- Catches a falling pin and so stops a robot's motor when the current fails.
- It is clamped between two friction washers, 52.3 mm inside and 63 mm outside, on a 52 mm round hub. It slips on them above 6.1 N m.
- The pin drops parallel to the axis at a radius of 39.1 mm. It wears a rubber-like buffer 14 mm in diameter, which gives 1.5 mm at 1,300 N.
- The pin may fall at 3,600 rpm. The buffer can absorb about 1 J.
- After a fall the motor may turn at most 90° before it is caught.
- A wall surrounds the part at a radius of 58 mm. On one side the guard of the motor's leads stands inside it, 51.6 mm from the axis.
- Dry. 1,000 a year.

At 3,600 rpm the hub can slip on, but this ring stops at once, so the motor's inertia stays out of the blow. At 1 mm thick it has about 9.4 × 10⁻⁶ kg m², and ½ × 9.4 × 10⁻⁶ × 377² = 0.67 J. Twice the thickness would double that. While the buffer gives 1.5 mm, the slipping hub also drives the ring on through 0.04 rad, which adds 6.1 × 0.04 = 0.24 J.

The blow is thus 0.67 + 0.24 = 0.91 J, which the buffer takes. A 1.5 mm ring would bring 1.24 J, a quarter too much, and a 1.2 mm ring still 1.04 J.

The clutch has room for a 1.5 mm ring, so its designer is asked for a 0.5 mm shim under the spring, 52.3 mm inside and 63 mm outside like the washers, to keep the 6.1 N m. Without it the spring is pressed by 1.5 mm and not 2 mm, and the hub slips at about 4.6 N m.

Four teeth give the 90° pitch. They reach a radius of 40.5 mm, 1.4 mm past the pin's middle, so the buffer meets a flat flank and not a rounded corner. About a quarter of the force still pushes it outward, which the pin's guide must bear.

Each tooth is 8 mm wide, and the buffer touches it 6.3 mm from its root. At 1,300 N the root sees 1,300 × 6.3 / (1 × 8² / 6) = 770 MPa, which calls for hardened spring steel, and for a 1.5 mm radius in the corners. The 52.3 mm bore lets the ring turn on the hub.

It is laser cut from sheet and tumbled, which clears the burrs from the friction faces.

The model, in CadQuery:

```python
"""Large toothed ring. Thin, so that the pin has little to stop. The teeth reach just past the pin's middle."""

import math
import cadquery as cq

PILOT = 2  # depth of the recess that centres a flange
BRAKE_TEETH = 4
BEARING_WIDTH, SEAL_WIDTH = 7, 4
HUB_FLANGE, LINING = 1.5, 0.8  # the slip clutch: thickness of its flange and washers
STAR_SHEET = 1  # thickness of the toothed ring; the shim asked for under the clutch's spring is to fill the rest of its room
TOOTH_ROOT = 1.5
CLUTCH_PLAY = 0.3

# the output's coupling plane, the flange's thickness at the hub
out, hub = 100, 12
# strain wave reducer: the widths of spline, bearing and brim
spline_width, roller_width, brim = 14, 24, 4
# frameless motor: stack, end winding, lift off the bulkhead
stack, overhang, lift = 25, 6.5, 8
# rotor shaft: journal
shaft = 50
# brake: the clutch's width, a tooth's; the pin's buffer
clutch, tooth, buffer = 5.5, 8, (14, 6)

# heights along the axis, from the output up
face = -out - PILOT
spline_z = face + hub
roller_z = spline_z + spline_width
brim_z = roller_z + roller_width
seat = brim_z + brim
front_z = seat + SEAL_WIDTH + 1.5
floor = front_z + BEARING_WIDTH
stack_z = floor + lift + overhang
winding_top = stack_z + stack + overhang
rear_z = winding_top + 1
plate_top = rear_z + BEARING_WIDTH + 3.5
shaft_top = plate_top + 0.5
star_z = shaft_top + HUB_FLANGE + LINING

# brake
barrel = shaft + 2
ring_dia = barrel + 2 * clutch
pin_radius = ring_dia / 2 + 0.6 + buffer[0] / 2

tip = pin_radius + buffer[0] / 10


def at_root(edge):
    return math.hypot(edge.Center().x, edge.Center().y) < ring_dia / 2 + 0.01


star = (
    cq.Workplane("XY", origin=(0, 0, star_z))
    .circle(ring_dia / 2)
    .extrude(STAR_SHEET)
    .polarArray((tip + barrel / 2) / 2, 0, 360, BRAKE_TEETH)
    .rect(tip - barrel / 2, tooth)
    .extrude(STAR_SHEET)
)
star = star.edges("|Z").filter(lambda e: not at_root(e)).fillet(0.5)
star = star.edges("|Z").filter(at_root).fillet(TOOTH_ROOT)
star = star.faces(">Z").workplane(origin=(0, 0, 0)).hole(barrel + CLUTCH_PLAY)

result = star
```
